Needed: 60,000 a year of the piece that joins a solar panel's thin output ribbon to its cable, inside a sealed plastic box. Each box has two, side by side on centre lines 22 mm apart.

Take x from the ribbon's middle along the centre line, and z from the box's floor.
- The ribbon is 5 mm wide and 0.15 mm thick, and stands upright to about z = 8 mm. It comes up through a window that ends at x = 1.5 mm.
- Two plastic pegs, 3 mm in diameter and about 2.8 mm tall, stand at x = 6 and 12 mm.
- A diode centred between the two terminals at x = 10 mm has solder feet from 2.7 to 4 mm either side of the box's middle. It may shed 1 W.
- A stranded 1.5 mm2 core arrives along the centre line from the far side, and is soldered. The floor is free to x = 30 mm, and for about 10 mm from each centre line toward the box's side wall.
- Current is 2 A. All joints must solder easily.

Three soldered joints and 2 A suit thin brass strip. I use C260, 0.6 mm thick, blanked and bent in a progressive die and then tinned over about 2 µm of nickel. Without the nickel, zinc from the brass would creep through the tin in storage and spoil its soldering.

An upright tab 8 mm wide and 8 mm high lies flat against the ribbon, so the two can be soldered face to face. It turns into the foot with an inside radius of one thickness. The flat foot begins at x = 2 mm, just past the window.

The foot is 17 mm wide. That brings its edge to 2.5 mm from the box's middle, under the diode's solder foot, and keeps the two terminals 5 mm apart. The broad plate also spreads the diode's heat. It runs to x = 24 mm, which leaves about 10 mm beyond the second peg for the core.

Two 3.2 mm holes drop over the pegs, whose tops are melted down to hold it. Two pegs also stop it turning when the cable is pushed.

The model, in CadQuery:

```python
"""Terminal. A foot for the lead and the diode, and an upright tab for the ribbon."""

import cadquery as cq

FOIL = 0.15
TERMINAL, TERMINAL_ENDS, TERMINAL_WIDTH, TERMINAL_TAB = 0.6, (2, 24), 17, 8
PEG_HOLE = 3.2
PEGS = (6, 12)

(near, far), t = TERMINAL_ENDS, TERMINAL
back = FOIL / 2

tab = (
    cq.Workplane("XZ")
    .moveTo(back, TERMINAL_TAB)
    .lineTo(back, 2 * t)
    .tangentArcPoint((back + 2 * t, 0), relative=False)
    .lineTo(near + t, 0)
    .lineTo(near + t, t)
    .lineTo(back + 2 * t, t)
    .tangentArcPoint((back + t, 2 * t), relative=False)
    .lineTo(back + t, TERMINAL_TAB)
    .close()
    .extrude(TERMINAL_TAB / 2, both=True)
)

foot = (
    cq.Workplane("XY")
    .box(far - near, TERMINAL_WIDTH, t, centered=(True, True, False))
    .edges("|Z")
    .fillet(1)
    .translate(((near + far) / 2, 0, 0))
)

pegs = (
    cq.Workplane("XY")
    .pushPoints([(x, 0) for x in PEGS])
    .circle(PEG_HOLE / 2)
    .extrude(2 * t, both=True)
)

result = foot.union(tab).cut(pegs)
```
